A two-phase stepper motor with 200 steps a turn needs sheets for its 16.8 mm stator stack, which is also the motor's visible body, 20.3 mm square. The rotor is 10.88 mm across with 50 teeth and turns at up to 1000 rpm; end covers centre on spigots of 10.995 mm in the stator's bore. Four M2 screws run through the stack on a 16 mm square. Eight coils of 44 turns of 0.18 mm wire are wound in place over 0.13 mm slot liners, by a needle that needs a 0.9 mm lane. 960,000 sheets a year.

Fifty rotor teeth give a pitch of 7.2°. Eight poles at 45° are 6.25 pitches apart, so each stands a quarter pitch off its neighbour, which yields the 200 steps. Each pole carries five teeth.

At the 11 mm bore the gaps between teeth are only 0.41 mm wide. A punch should not be narrower than the sheet is thick, so the sheet is 0.35 mm, M270-35A. Thin sheet also limits losses: at 1000 rpm the flux alternates at 50 x 1000 / 60 = 833 Hz. A progressive die stamps the sheets, and the bonded stack is honed for the spigots and painted outside.

Poles are 1.6 mm wide, and the yoke keeps 1.45 mm at the flats, more than the half pole that its flux needs. Slot mouths of 1.3 mm pass the needle. The 2.2 mm screw holes sit in the corners, 1.6 mm clear of the slots.

The part in CadQuery (millimetres):

```python
"""Stator lamination 8."""

from math import cos, pi, radians, sin, sqrt, tan
import cadquery as cq


def polar(radius, angle):
    return radius * cos(radians(angle)), radius * sin(radians(angle))


def turned(point, angle):
    (x, y), (c, s) = point, polar(1, angle)
    return x * c - y * s, x * s + y * c


def pinwheel(x, y):
    """A point and its three copies at quarter turns."""
    return [(x, y), (-y, x), (-x, -y), (y, -x)]


def mirrored(points):
    return [(-x, y) for x, y in points]


CLEARANCE = {2: 2.2, 2.5: 2.7, 3: 3.4, 4: 4.5}

# Radial sizes are taken along a pole's middle.
poles = 8
bore = 11
shoe = 6.2  # radius of the pole shoe's back
yoke = 8.7  # radius of the yoke's inside
neck = 1.6  # width of a pole
half = 180 / poles  # half the angle from pole to pole

ROTOR_TEETH = 50
TOOTH_PITCH = 360 / ROTOR_TEETH
TOOTH_SHARE = 0.4  # of the pitch

face = 20.3
holes = 16  # side of the square of mounting holes
corner = 1.5  # chamfer of the stator
screw = 2
sheet = 0.35
teeth = 5  # on a pole
tooth_depth = round(max(sheet, bore / 40), 2)


def room(radius):
    """Half the width that a pole has to itself at this radius."""
    return radius * tan(radians(half))


def tooth_slot(radius, depth, angle):
    """The gap between two teeth whose tips lie on this radius; a negative depth cuts inward."""
    half = pi * radius / ROTOR_TEETH * (1 - TOOTH_SHARE)
    mouth = radius - depth
    return [turned(p, angle) for p in ((mouth, -half), (radius + depth, -half), (radius + depth, half), (mouth, half))]


def coil_slot(tip):
    """The slot to the right of the first pole; tip is half the width of a pole shoe."""
    side = [(tip, sqrt((bore / 2 - 1) ** 2 - tip**2)), (tip, shoe), (neck / 2, shoe), (neck / 2, yoke)]
    return [*side, (room(yoke), yoke), *(turned(p, -2 * half) for p in mirrored(side[::-1]))]


def stator_slots():
    """The coil slots and the gaps between the poles' teeth."""
    pole_angles = [2 * half * k for k in range(poles)]
    tip = bore / 2 * sin(radians((teeth - 1 + TOOTH_SHARE) * TOOTH_PITCH / 2))
    coils = [[turned(p, angle) for p in coil_slot(tip)] for angle in pole_angles]
    gaps = [tooth_slot(bore / 2, tooth_depth, angle + (k - teeth / 2) * TOOTH_PITCH) for angle in pole_angles for k in range(1, teeth)]
    return coils, gaps


coils, gaps = stator_slots()
slots = cq.Workplane("XY")
for points in coils + gaps:
    slots = slots.polyline(points).close()
slots = slots.extrude(sheet)

result = (
    cq.Workplane("XY")
    .rect(face, face)
    .extrude(sheet)
    .edges("|Z")
    .chamfer(corner)
    .faces(">Z")
    .workplane()
    .hole(bore)
    .pushPoints(pinwheel(holes / 2, holes / 2))
    .hole(CLEARANCE[screw])
    .cut(slots)
)
```
